- Job: carries the cabinet's two connectors and the air inlet behind a robot's cast base, and covers their wiring.
- Datum: a point on the base's flat rear face; x sideways, z up. The face runs from z = -71 to 71 and narrows from 211 wide at the bottom to 203 at the top.
- Four M5 threads in that face at x = ±95, z = ±42.
- The wiring enters the base by an opening 172 wide, from z = -52 to 56.
- Power connector: cut-out 112 × 35, four M4 screws on 130 × 32, flange 140 × 43. It carries 200 V; its earth wire ends at an M6 screw in the base's face, at x = -95, z = 0.
- Signal connector: cut-out 86 × 35, four M4 screws on 103 × 32, flange 113 × 43.
- Air union with an M16 neck.
- Cables up to 12 mm thick need 50 mm behind the connectors' inserts, which are 14 mm deep.
- Factory hall, dust and splashes. 500 a year.

Inserts of 14 mm and 50 mm of cable room ask for at least 64 mm of depth. I make the box 76 mm deep, open at the back, with a face of 212 × 148. At 500 a year, 1.5 mm DC01, laser-cut and bent on four sides, needs no tool of its own.

The connectors lie one above the other, 60 mm apart, which leaves 17 mm between their flanges. Both are shifted 16 mm to one side, and the air union's 16.4 mm hole takes the space this frees.

Four 5.5 mm holes in the face match the base's threads. Long M5 screws go through sleeves inside the box, so tightening them doesn't pull the thin face in.

The side walls run on past the bends to close the corners, with a gap of 0.6 mm. At the four corners of the face itself, the bends leave notches 3.5 mm square. The rim ends 0.3 mm short of the base and overhangs its face by up to 5 mm. Silicone closes these seams and the notches.

The box is painted steel and holds the 200 V connector, so it must be earthed too, and paint under the sleeves would leave that to chance. I keep the paint off a 12 mm circle on the inside of the face, round the hole at x = -95, z = -42, where the 10 mm sleeve presses on bare steel. The sleeve's other end needs bare metal as well: I ask the base's designer to keep paint off a 12 mm circle round that M5 thread. The screw clamps face, sleeve and earthed base together, and a smear of contact grease keeps rust from both seats.

The model, in OpenSCAD:

```openscad
// Connector box. The origin is the middle of its outer face, 76.5 mm out from the datum on the base; x runs sideways, y down and z away from the base.

$fn = 96;
eps = 0.5;

BOX_W = 212;
BOX_H = 148;
BOX_DEPTH = 76.5;
BOX_SHEET = 1.5;
M4_CLEAR = 4.5;
M5_CLEAR = 5.5;
BOX_SPACERS = [[95, 42], [-95, 42], [-95, -42], [95, -42]];  // round the second, a 12 mm circle inside the face stays unpainted: its sleeve earths the box
SOCKETS = [[140, 130, 112], [113, 103, 86]];  // rectangular connectors of sizes 24B and 16B: length, holes, cut-out
SOCKET_HOLES = 32;
SOCKET_Z = 30;
SOCKET_AT = [[-16, -SOCKET_Z], [-16, SOCKET_Z]];
AIR_AT = [76, 0];
AIR_D = 16.4;

bend = 2 * BOX_SHEET + 0.5;
rim = 0.3 - BOX_DEPTH;

function corners(w, h) = [for (p = [[1, 1], [-1, 1], [-1, -1], [1, -1]]) [p.x * w / 2, p.y * h / 2]];

// A section from bottom to top, with its two upper corners rounded.
module arch(w, bottom, top, r) {
    hull() {
        for (side = [1, -1])
            translate([side * (w / 2 - r), top - r]) circle(r);
        translate([-w / 2, bottom]) square([w, 1]);
    }
}

// Sheet bent down at both sides, w wide over the outside.
module strip(w, length) {
    linear_extrude(length, center = true)
        difference() {
            arch(w, rim, 0, 2 * BOX_SHEET);
            arch(w - 2 * BOX_SHEET, rim - eps, -BOX_SHEET, BOX_SHEET);
        }
}

module plate(w, h) {
    translate([-w / 2, -h / 2, rim]) cube([w, h, -bend - 0.5 - rim]);
}

module oblong(w, h, r) {
    offset(r) square([w - 2 * r, h - 2 * r], center = true);
}

// Cuts the outline through the face of the box.
module through_face() {
    translate([0, 0, -BOX_SHEET - eps]) linear_extrude(BOX_SHEET + 2 * eps) children();
}

difference() {
    union() {
        rotate([90, 0, 0]) strip(BOX_W, BOX_H - 2 * bend);
        rotate([90, 0, 90]) strip(BOX_H, BOX_W - 2 * bend);
        for (side = [1, -1]) {  // the sides reach on to close the corners
            translate([side * (BOX_W - BOX_SHEET) / 2, 0, 0])
                plate(BOX_SHEET, BOX_H);
            translate([0, side * (BOX_H - BOX_SHEET) / 2, 0])
                plate(BOX_W - 2 * BOX_SHEET - 1.2, BOX_SHEET);
        }
    }

    through_face() {
        for (k = [0, 1])
            translate(SOCKET_AT[k]) {
                oblong(SOCKETS[k][2], 35, 3);
                for (p = corners(SOCKETS[k][1], SOCKET_HOLES))
                    translate(p) circle(d = M4_CLEAR);
            }
        translate(AIR_AT) circle(d = AIR_D);
        for (p = BOX_SPACERS)
            translate(p) circle(d = M5_CLEAR);
    }
}
```
